Between a robot's hollow base and its swinging first arm lies a plate, measured here from its underside and the shoulder's axis, x to the rear: the base, 170 mm wide, has M8 threads at (-91, ±36), (-32, ±76), (49, ±76), (127, ±76) and 6 mm dowels at (8, ±76), and a motor flange hangs below on an 82 mm spigot, with a 1.5 mm O-ring round it, and four M6 screws on a 119 mm circle. A reducer with a 110 h7 spigot and sixteen M5 threads on a 100 mm circle sits with its face 23 mm up, level with the arm's underside, which is open only within 149 mm diameter. At rest a 6 mm gauge pin comes down through the arm at (-62, -58) into the plate, to set the encoder's zero. Under the arm a 16 mm bolt head, 126 mm from the axis and pointing forward at rest, must stop at 134° either way on 4 mm polyurethane pads, 34 long, squeezed by 1.3; tilt reaches 536 N m, and we build 1,500 a year.

Reducer and motor must share one axis, so the plate is milled from 6061-T6 with the reducer's seat and the 82 mm bore cut in one set-up.

It is 19 mm thick, which leaves 4 mm under the arm. The M8 heads are 8 high and would rub if they stood on top, so each sits in a notch 8.5 deep and 16 wide, open to the outside, because a closed one would leave a wall of only 1 mm at the plate's edge.

Round the axis a 122 mm boss rises to 26 mm, inside the arm's opening. It holds a seat 3 mm deep for the reducer's spigot, with the reducer's face at 23. The M5 heads are sunk 6 mm from below, so the motor's flange lies flat over them.

The stop pads sit in notches in the long edges. Their faces lie 126 x sin 134° - 8 + 1.3 = 84 mm from the middle, so the notch floors are at 80.

The model, in CadQuery:

```python
"""Top plate."""

import math
import cadquery as cq

J1_STOP = 134
PITCH = {3: 0.5, 4: 0.7, 5: 0.8, 6: 1, 8: 1.25, 10: 1.5}
TAP_DRILL = {3: 2.5, 4: 3.3, 5: 4.2, 6: 5, 8: 6.8, 10: 8.5}
CLEAR = {3: 3.4, 4: 4.5, 5: 5.5, 6: 6.6, 8: 9}
CAP_HEAD = {3: 5.5, 4: 7, 5: 8.5, 6: 10, 8: 13, 10: 16}
LEAD_IN = 0.5
SEAT_PLAY = 0.03
DOWEL_SLIP = 0.03
ZERO_PIN, ZERO_DEEP = 6, 8  # a gauge pin through both links of a joint sets its encoder's zero
COLUMN_FRONT = -100
COLUMN_CORNER = -56
COLUMN_HALF, COLUMN_FLAT = 85, 45
TOP_T, TOP_REAR, TOP_BEVEL, NOTCH_W, NOTCH_DEEP = 19, 139.5, 2.5, 16, 8.5
NICK_X, NICK_W, NICK_L, NICK_DEEP = 5, 2.5, 6, 1.5  # an index nick in each of the top plate's long edges
TOP_SCREWS = [(x, s * y) for x, y in [(-91, 36), (-32, 76), (49, 76), (127, 76)] for s in (-1, 1)]
TOP_DOWELS = [(8, -76), (8, 76)]
TOP_DOWEL_D = 6
STRIKER_R, STOP_X = 126, 94
PAD_L, PAD_T, PAD_PLAY, PAD_SQUEEZE = 34, 12, 0.2, 1.3  # polyurethane bumpers, squeezed so far at the stop's angle
STOP_PAD_T, STOP_PAD_BEVEL = 4, 3.5  # the shoulder's are thin: the metal behind them ends the swing before the arm reaches the neck that carries the cables up behind the base
STOP_FACE = round(STRIKER_R * math.sin(math.radians(J1_STOP)) - CAP_HEAD[10] / 2 + PAD_SQUEEZE)


class J1:
    spline_d, spline_circle, screw = 110, 100, 5
    wall, hole, sink_d, sink = 23, 82, 9.5, 6
    flange_t, flange_circle, flange_screw = 15, 119, 6
    boss_d, zero = 122, (-62, -58)


SPLINE_SCREWS = 16
FLANGE_TURN = 33.75
PILOT_H = 3
GLAND_DEEP = 1.2
GLAND_WIDE = 2.1


def drill_depth(size, deep):
    return deep + 2.5 * PITCH[size]


def both_sides(half):
    """Corners of a whole outline from those on one side of the u axis."""
    return [*half, *[(u, -v) for u, v in reversed(half)]]


def top_plate_corners():
    return both_sides([(COLUMN_FRONT, COLUMN_FLAT), (COLUMN_CORNER, COLUMN_HALF), (TOP_REAR - TOP_BEVEL, COLUMN_HALF), (TOP_REAR, COLUMN_HALF - TOP_BEVEL)])


def notch_way(x, y):
    """The side toward which a screw's notch in the top plate is open, in degrees."""
    return math.copysign(90 if x > COLUMN_CORNER else 155, y)


def reducer_seat(joint):
    """Pilot, gland and motor bore for a circular spline, turned about the joint's axis."""
    pilot_r = (joint.spline_d + SEAT_PLAY) / 2
    bore_r = joint.hole / 2
    top = joint.wall + PILOT_H
    return (
        cq.Workplane("XZ")
        .polyline([
            (0, 0),
            (bore_r + GLAND_WIDE, 0),
            (bore_r + GLAND_WIDE, GLAND_DEEP),
            (bore_r, GLAND_DEEP),
            (bore_r, joint.wall),
            (pilot_r, joint.wall),
            (pilot_r, top - LEAD_IN),
            (pilot_r + LEAD_IN, top),
            (0, top),
        ])
        .close()
        .revolve(360, (0, 0), (0, 1))
    )


base = cq.Workplane("XY")
top = cq.Workplane("XY", origin=(0, 0, TOP_T))
underside = cq.Workplane(cq.Plane(origin=(0, 0, 0), xDir=(1, 0, 0), normal=(0, 0, -1)))

# Notches for the shoulder's bumpers, open at the long edges
pad_y = STOP_FACE + (PAD_T / 2 - STOP_PAD_T) / 2
pad_notches = (
    cq.Workplane("XY")
    .pushPoints([(STOP_X, -pad_y), (STOP_X, pad_y)])
    .rect(PAD_L + PAD_PLAY, STOP_PAD_T + PAD_T / 2)
    .extrude(TOP_T)
    .edges("|Z")
    .fillet(STOP_PAD_BEVEL)
)

plate = cq.Workplane("XY").polyline(top_plate_corners()).close().extrude(TOP_T).cut(pad_notches)

# A reamed hole for the gauge pin, with the drill's run-out under it
plate = (
    plate.copyWorkplane(top)
    .pushPoints([J1.zero])
    .circle((ZERO_PIN - 0.2) / 2)
    .cutBlind(-(ZERO_DEEP + 1))
    .copyWorkplane(top)
    .pushPoints([J1.zero])
    .cskHole(ZERO_PIN, ZERO_PIN + 2 * LEAD_IN, 90, depth=ZERO_DEEP)
)

# Boss and seat for the reducer
plate = (
    plate.copyWorkplane(top)
    .circle(J1.boss_d / 2)
    .extrude(J1.wall + PILOT_H - TOP_T)
    .cut(reducer_seat(J1))
)

# The reducer's screws, sunk into the underside
for d, deep in [(CLEAR[J1.screw], J1.wall), (J1.sink_d, J1.sink)]:
    plate = (
        plate.copyWorkplane(base)
        .polarArray(J1.spline_circle / 2, 0, 360, SPLINE_SCREWS)
        .circle(d / 2)
        .cutBlind(deep)
    )

# Blind threads for the motor flange, with the tap drill's run-out
for d, deep in [
    (TAP_DRILL[J1.flange_screw], drill_depth(J1.flange_screw, J1.flange_t)),
    (J1.flange_screw, J1.flange_t),
]:
    plate = (
        plate.copyWorkplane(base)
        .polarArray(J1.flange_circle / 2, FLANGE_TURN, 360, 4)
        .circle(d / 2)
        .cutBlind(deep)
    )

# Open notches for the screw heads
for x, y in TOP_SCREWS:
    way = notch_way(x, y)
    middle = (x + 10 * math.cos(math.radians(way)), y + 10 * math.sin(math.radians(way)))
    plate = (
        plate.copyWorkplane(top)
        .pushPoints([middle])
        .slot2D(20 + NOTCH_W, NOTCH_W, way)
        .cutBlind(-NOTCH_DEEP)
    )

# Index nicks
plate = (
    plate.copyWorkplane(top)
    .pushPoints([(NICK_X, -COLUMN_HALF), (NICK_X, COLUMN_HALF)])
    .slot2D(2 * NICK_L + NICK_W, NICK_W, 90)
    .cutBlind(-NICK_DEEP)
)

# Screw and dowel holes to the column
plate = (
    plate.copyWorkplane(base)
    .pushPoints(TOP_SCREWS)
    .circle(CLEAR[8] / 2)
    .cutBlind(TOP_T)
    .copyWorkplane(underside)
    .pushPoints(TOP_DOWELS)
    .cskHole(TOP_DOWEL_D + DOWEL_SLIP, TOP_DOWEL_D + DOWEL_SLIP + 2 * LEAD_IN, 90, depth=TOP_T)
)

result = plate
```
